The output shaft of an air actuator turns a valve through 90°. Two racks drive it from opposite sides. Heights are from the valve flange.

- Torque: 27.7 N·m at worst; air pushes it down with 293 N.
- Racks: module 1.25, 25°, pitch lines 10 mm from the axis, teeth from 19 to about 43.
- At height 29, two 5.6 mm wide safety keys reach to 8.4 mm from the axis, and two M5 stop screws press at 8 mm.
- Lower seat 23 mm, from 2.5 to 8; the shaft is fitted through it from below.
- Upper guide ring: 15 mm seat ending at 52.7, then a 12.5 mm hole to 56.5. Washers 2.5 mm thick lie on that face under a 12 mm circlip.
- O-rings 20 × 1.5 and 10 × 1.5.
- Valve stem: 11 mm square, straight or at 45°, up to height 13.
- Top end at 77: 12 mm, flats 8 mm, slot 4 × 4, M6 × 12.
- Wet rooms; 10,000 a year.

Teeth and shaft are one piece of C45, turned from bar, hobbed, broached and nickel plated against the wet. A pitch radius of 10 at module 1.25 gives 16 teeth, 22.5 mm over the tips, which pass the 23 mm seat.

A 6 mm groove at height 29 splits the teeth into two bands. Its floor is the 16 mm neck, so the keys and the stop screws share one groove. Below the teeth a turned hollow of 23.05 mm radius lets a 46 mm hob run out clear of the journal.

That hollow sets the weakest section. At the socket's top 1.5 mm is left outside the corners. Treated as a round tube it sees about 44 MPa in shear, low for this steel.

The teeth are thinned by 0.2 mm to accept scatter in the racks. Shaft and flats are 0.05 mm under size and socket and slot 0.1 over, to leave room for the nickel. A 120° countersink leads the stem in.

CAD program (CadQuery, mm):

```python
"""Pinion."""

from math import acos, asin, cos, pi, radians, sin, sqrt, tan
import cadquery as cq

BODY_HEIGHT = 57
BORE_Z = 29
SPOT_FACE_Z = 56.5
DRILL_POINT = 140
COAT_ROOM = 0.1  # socket and slot are cut this much over size, and come inside H11 with their coats
M5 = 5
M6, M6_PITCH = 6, 1
TAP_LEAD = TAP_ROOM = 1.5  # pitches: the cutting lead of a form E tap, and the drilled hole under its tip
MOUTH = 0.3  # chamfer of a tapped hole
MODULE = 1.25
TEETH = 16
PRESSURE_ANGLE = 25  # no undercut, and broad roots for the cast racks
BACKLASH = 0.2  # off the pinion's teeth, before their nickel; it makes room for the scatter of the cast racks and their pads
TOOTH_PITCH = pi * MODULE
TOOTH_PHASE = -90 / TEETH  # a quarter pitch: each rack's last tooth is just past the pitch point when the valve is open
PITCH_RADIUS = MODULE * TEETH / 2
TIP_RADIUS = PITCH_RADIUS + MODULE
ROOT_RADIUS = PITCH_RADIUS - 1.25 * MODULE
PINION_BOTTOM = 0.5
JOURNAL = 22.5
LOWER_SEAL_GROOVE = (20.5, 2.9, 2)  # diameter, start, width
LOWER_GUIDE_GROOVE = (20.6, 5.6, 2.3)
NECK = 16
TEETH_LOW, TEETH_HIGH = 19.5, 43.5
HOB = 46
RELIEF = HOB / 2 + 0.05  # radius of the hollow under the teeth, in which the hob runs out clear of the journal
RELIEF_FLOOR = ROOT_RADIUS + HOB / 2 - RELIEF
JOURNAL_TOP = TEETH_LOW - sqrt(RELIEF**2 - (RELIEF + RELIEF_FLOOR - JOURNAL / 2) ** 2)
KEY_GROOVE = M5 + 1  # takes the keys and the tips of the pistons' stop screws
BANDS = ((TEETH_LOW, BORE_Z - KEY_GROOVE / 2), (BORE_Z + KEY_GROOVE / 2, TEETH_HIGH))
COLLAR, COLLAR_TOP = 14.5, 49
COLLAR_LEAD = 0.3
PLATING = 0.05  # the nickel adds nearly this to a diameter
SHAFT = 12 - PLATING
UPPER_SEAL_GROOVE = (10, 53.6, 2)
SHAFT_TOP = BODY_HEIGHT + 20  # shaft end VDI/VDE 3845: 12 across, flats 8, slot 4 x 4, M6 x 12
FLATS = 8 - PLATING
FLATS_LENGTH = 15
SLOT, SLOT_DEPTH = 4 + COAT_ROOM, 4
SHAFT_THREAD = 12
SOCKET = 11 + COAT_ROOM  # double square ISO 5211 / DIN 3337, 11 H11
SOCKET_TOP = 13  # above the valve flange
SOCKET_MOUTH, MOUTH_ANGLE = 17.5, 120  # countersink that leads the stem in
SOCKET_PILOT = 11.5
PILOT_TOP = 14.5
CHAMFER = 0.5
FRICTION_WASHER = (12.3, 20, 1.5)  # bore, outside, thickness
THRUST_WASHER = (12.1, 18, 1)  # DIN 988 12 x 18 x 1
CIRCLIP_Z = SPOT_FACE_Z + FRICTION_WASHER[2] + THRUST_WASHER[2]
CIRCLIP_GROOVE = (11.5 - PLATING, CIRCLIP_Z, 1.1 + PLATING)  # DIN 471 12 x 1; the plated pinion floats 0.3 endwise


def slope(angle):
    return tan(radians(angle))


def turned(*points):
    """A solid of revolution about z from (radius, z) points."""
    return cq.Workplane("XZ").polyline(points).close().revolve(360, (0, 0, 0), (0, 1, 0))


def groove(outside, size):
    """The points of a groove (diameter, start, width) in a turned outline that runs upward."""
    floor, start, width = size
    return [(outside / 2, start), (floor / 2, start), (floor / 2, start + width), (outside / 2, start + width)]


def tapping(thread, pitch):
    """How deep the tap and the drill go for this much full thread."""
    return thread + TAP_LEAD * pitch, thread + (TAP_LEAD + TAP_ROOM) * pitch


def tapped_hole(major, pitch, thread):
    """A blind tapped hole with a chamfered mouth, which runs down from z = 0."""
    (tap, drill), r = tapping(thread, pitch), (major - pitch) / 2
    tip = r / slope(DRILL_POINT / 2)
    return turned((0, 0), (major / 2 + MOUTH, 0), (major / 2, -MOUTH), (major / 2, -tap), (r, -tap), (r, -drill), (0, -drill - tip))


def polar(radius, angle):
    return radius * cos(angle), radius * sin(angle)


def gear_band(low, high):
    """The pinion's involute teeth, from one height to another."""
    base = PITCH_RADIUS * cos(radians(PRESSURE_ANGLE))
    involute = lambda r: tan(acos(base / r)) - acos(base / r)
    half = (TOOTH_PITCH / 2 - BACKLASH) / 2 / PITCH_RADIUS + involute(PITCH_RADIUS)
    radii = [base + (TIP_RADIUS - base) * (k / 5) ** 2 for k in range(6)]
    step = 2 * pi / TEETH
    outline = cq.Workplane("XY", origin=(0, 0, low)).moveTo(*polar(ROOT_RADIUS, radians(TOOTH_PHASE) - half))
    for k in range(TEETH):
        middle = radians(TOOTH_PHASE) + k * step
        right = [polar(r, middle - half + involute(r)) for r in radii]
        left = [polar(r, middle + half - involute(r)) for r in radii]
        outline = (
            outline.lineTo(*right[0])
            .spline(right)
            .threePointArc(polar(TIP_RADIUS, middle), left[-1])
            .spline(left[::-1])
            .lineTo(*polar(ROOT_RADIUS, middle + half))
            .threePointArc(polar(ROOT_RADIUS, middle + step / 2), polar(ROOT_RADIUS, middle + step - half))
        )
    return outline.close().extrude(high - low)


def socket_outline():
    """The corners of the double square."""
    radii = (SOCKET / sqrt(2), SOCKET / 2 / cos(pi / 8))
    return [polar(radii[k % 2], k * pi / 8) for k in range(16)]


r, c = JOURNAL / 2, CHAMFER
pilot = turned((0, PINION_BOTTOM), (SOCKET_MOUTH / 2, PINION_BOTTOM), (SOCKET_PILOT / 2, PINION_BOTTOM + (SOCKET_MOUTH - SOCKET_PILOT) / 2 / slope(MOUTH_ANGLE / 2)),
               (SOCKET_PILOT / 2, PILOT_TOP), (0, PILOT_TOP + SOCKET_PILOT / 2 / slope(DRILL_POINT / 2)))
thread = tapped_hole(M6, M6_PITCH, SHAFT_THREAD).translate((0, 0, SHAFT_TOP))

half_arc = asin((TEETH_LOW - JOURNAL_TOP) / RELIEF) / 2
relief_middle = (RELIEF_FLOOR + RELIEF * (1 - cos(half_arc)), TEETH_LOW - RELIEF * sin(half_arc))
pinion = (
    cq.Workplane("XZ")
    .polyline([(0, PINION_BOTTOM), (r - c, PINION_BOTTOM), (r, PINION_BOTTOM + c),
               *groove(JOURNAL, LOWER_SEAL_GROOVE), *groove(JOURNAL, LOWER_GUIDE_GROOVE), (r, JOURNAL_TOP)])
    .threePointArc(relief_middle, (RELIEF_FLOOR, TEETH_LOW))
    .polyline([(RELIEF_FLOOR, TEETH_LOW), (NECK / 2, TEETH_LOW), (NECK / 2, TEETH_HIGH), (COLLAR / 2, TEETH_HIGH),
               (COLLAR / 2, COLLAR_TOP - COLLAR_LEAD), (COLLAR / 2 - COLLAR_LEAD, COLLAR_TOP), (SHAFT / 2, COLLAR_TOP),
               *groove(SHAFT, UPPER_SEAL_GROOVE), *groove(SHAFT, CIRCLIP_GROOVE), (SHAFT / 2, SHAFT_TOP - c), (SHAFT / 2 - c, SHAFT_TOP), (0, SHAFT_TOP)])
    .close()
    .revolve(360, (0, 0, 0), (0, 1, 0))
)
for low, high in BANDS:
    pinion = pinion.union(gear_band(low, high))

socket = cq.Workplane("XY", origin=(0, 0, PINION_BOTTOM)).polyline(socket_outline()).close().extrude(SOCKET_TOP - PINION_BOTTOM)
shaft_end = cq.Workplane("XY", origin=(0, 0, SHAFT_TOP))
slot = shaft_end.rect(SLOT, 2 * SHAFT).extrude(-SLOT_DEPTH)
flats = cq.Workplane("XY", origin=(0, 0, SHAFT_TOP)).rarray(FLATS + SHAFT, 1, 2, 1).rect(SHAFT, SHAFT).extrude(-FLATS_LENGTH)

result = pinion.cut(socket).cut(pilot).cut(thread).cut(slot).cut(flats)
```
